- Runs inside the staple strip of a staple gun, carries the pusher, and draws out 96 mm for loading.
- Datum: x from the nose front, z above the sole.
- Staples: 10.2 mm between legs; crowns rest at z 10.4. Wire is 0.75 mm along the strip. The exit's front wall is x 7.61.
- Below: housing lips, top about z 1.5, inner edges 12 mm apart. Above them: chassis plates from z 2.6.
- Closed stop: plate faces at x 13, z 1.8–2.6, 6.8 to 7.7 mm from the centre. Drawn stop: housing ribs at x 115, from 7.67 mm outward.
- Pusher: straddles the rail; a 2.8 mm tab at its rear hangs inside and travels from x 43.5 to 139.
- Feed spring: 7.4 mm coil with 0.5 mm wire, 5.7 N, hooked at z 5.7 near the front.
- Release: ST2.9 screw at x 144.8, end wall at x 149.3.
- 100,000 a year.

The rail supports the strip while the blade shears off its first staple, so it is C45 steel, hardened to 42 HRC, then plated and baked. A hat section, folded from 0.76 mm sheet in a progressive die, gives a hollow for the spring and flanges to slide on.

It is 9.7 mm wide, 0.25 mm clear of each leg. The flanges are 14.9 mm across, so they rest on the lips and pass between the ribs. Lugs at x 13 to 19 widen to 18.2 mm: their front edges meet the plates when closed, and their rear edges meet the ribs after 96 mm.

The nose stands at x 8.46, an exit of 0.85 mm, enough for one staple and not two. Its walls reach down to z 0.3 to back the staple until it enters the work. They are toed in by 18°, to about 8.3 mm wide at the tip, so the rail finds its way between the legs.

A slot 3 mm wide takes the pusher's tab, and a lanced tab anchors the spring.

The model, in CadQuery:

```python
"""Rail."""

from math import cos, radians, sin, tan
import cadquery as cq

HALF = 11.5
FOOT_X = 6.4
CLEAR_D = 3.2
WIRE_W = 0.75
STAPLES = 125
GUIDE_T, DRIVER_T = 1.21, 0.61  # sheets are stock gauges
EXIT_GAP = 0.85
GUIDE_BACK = FOOT_X + GUIDE_T
MAG_X = GUIDE_BACK + EXIT_GAP
DRIVER_X = GUIDE_BACK + 0.04
STRIP_X = DRIVER_X + DRIVER_T  # the strip waits against the blade
FOLD_GAP = 0.3
RAIL_W = 9.7
RAIL_T = 0.76
RAIL_R = 1.15
RAIL_Z = (1.7, 10.4)
RAIL_END = 149.3
FLANGE_X, FLANGE_Y, LUG_L, LUG_Y, SLOT_W = 13, 7.45, 6, 9.1, 3  # the rail's flanges, stop lugs and slot
NOSE_X, NOSE_Z, TOE_L, TOE_ANGLE = (11.3, 12), 0.3, 2.2, 18  # the rail's nose reaches down to the sole, and is toed in to find the strip
TOE_X = MAG_X + RAIL_T / 2 * sin(radians(TOE_ANGLE)) + TOE_L * cos(radians(TOE_ANGLE))
ANCHOR_X, HOOK_Z, HOOK_D, TAB_Z = 13, 5.7, 1, 3.8  # tabs that the feed spring hooks into
PUSHER_L = 36
PUSHER_T = 0.61
PUSHER_TRAVEL, PUSHER_SPARE, PUSHER_REACH = STAPLES * WIRE_W, 1, 0.2  # it runs on far enough to pinch the last staple against the guide
PUSHER_X = STRIP_X + PUSHER_TRAVEL
RAIL_SLOT = (STRIP_X - PUSHER_REACH + PUSHER_L - PUSHER_T, PUSHER_X + PUSHER_L + PUSHER_SPARE)
FEED_X = ANCHOR_X + RAIL_T
RELEASE_SCREW = 144.8


def lanced(height, t, r):
    """The length of sheet that a tab takes which stands height above the face."""
    return radians(90) * (r + 0.4 * t) + height - r


t, r, (z0, z1) = RAIL_T, RAIL_R, RAIL_Z
y, root, outer, a = RAIL_W / 2, ANCHOR_X - RAIL_R, t + RAIL_R, radians(TOE_ANGLE)

# half of the folded section, from the middle of the top to the flange
rail = (
    cq.Workplane("YZ", origin=(NOSE_X[0], 0, 0))
    .moveTo(0, z1)
    .lineTo(y - outer, z1)
    .tangentArcPoint((outer, -outer))
    .lineTo(y, z0 + outer)
    .tangentArcPoint((r, -r))
    .lineTo(FLANGE_Y, z0 + t)
    .lineTo(FLANGE_Y, z0)
    .lineTo(y + r, z0)
    .tangentArcPoint((-outer, outer))
    .lineTo(y - t, z1 - outer)
    .tangentArcPoint((-r, r))
    .lineTo(0, z1 - t)
    .close()
    .extrude(RAIL_END - NOSE_X[0])
)
# the folds start behind the nose
rail = rail.cut(cq.Workplane("XY").box(FLANGE_X, HALF, z0 + outer + 0.4, centered=False))
lug = cq.Workplane("XY", origin=(FLANGE_X, FLANGE_Y, z0)).box(LUG_L, LUG_Y - FLANGE_Y, t, centered=False)
rail = rail.union(lug).mirror("XZ", union=True)

# the pusher's slot, the release screw's hole and the window that the anchor is lanced from
window = lanced(z1 - t - TAB_Z, t, r)
rail = rail.cut(
    cq.Workplane("XY")
    .moveTo(sum(RAIL_SLOT) / 2, 0)
    .rect(RAIL_SLOT[1] - RAIL_SLOT[0], SLOT_W)
    .moveTo(root + window / 2, 0)
    .rect(window, SLOT_W)
    .moveTo(RELEASE_SCREW, 0)
    .circle(CLEAR_D / 2)
    .extrude(z1 + 1)
)

# the anvil under the second staple
anvil = cq.Workplane("XY", origin=(MAG_X, 0, z1 - t)).box(
    NOSE_X[0] - MAG_X, RAIL_W - 2 * outer, t, centered=(False, True, False)
)
rail = rail.union(anvil)

# the exit's back wall
bend_x, bend_y = TOE_X + (r + t / 2) * tan(a / 2), y - outer
tip_x, tip_y = TOE_X - TOE_L * cos(a), y - t / 2 - TOE_L * sin(a)
nose = (
    cq.Workplane("XY", origin=(0, 0, NOSE_Z))
    .moveTo(NOSE_X[1], y)
    .lineTo(bend_x, y)
    .tangentArcPoint((bend_x - outer * sin(a), bend_y + outer * cos(a)), relative=False)
    .lineTo(tip_x - t / 2 * sin(a), tip_y + t / 2 * cos(a))
    .lineTo(tip_x + t / 2 * sin(a), tip_y - t / 2 * cos(a))
    .lineTo(bend_x - r * sin(a), bend_y + r * cos(a))
    .tangentArcPoint((bend_x, y - t), relative=False)
    .lineTo(NOSE_X[1], y - t)
    .close()
    .extrude(z1 - outer - FOLD_GAP - NOSE_Z)
)
rail = rail.union(nose).union(nose.mirror("XZ"))

# the feed spring's anchor
anchor = (
    cq.Workplane("XZ")
    .moveTo(root - 1, z1)
    .lineTo(root, z1)
    .tangentArcPoint((outer, -outer))
    .lineTo(FEED_X, TAB_Z)
    .lineTo(ANCHOR_X, TAB_Z)
    .lineTo(ANCHOR_X, z1 - outer)
    .tangentArcPoint((-r, r))
    .lineTo(root - 1, z1 - t)
    .close()
    .extrude(SLOT_W / 2 - 0.01, both=True)
)
hook = cq.Workplane("YZ", origin=(ANCHOR_X, 0, HOOK_Z)).circle(HOOK_D / 2).extrude(t)
rail = rail.union(anchor).cut(hook)

result = rail
```
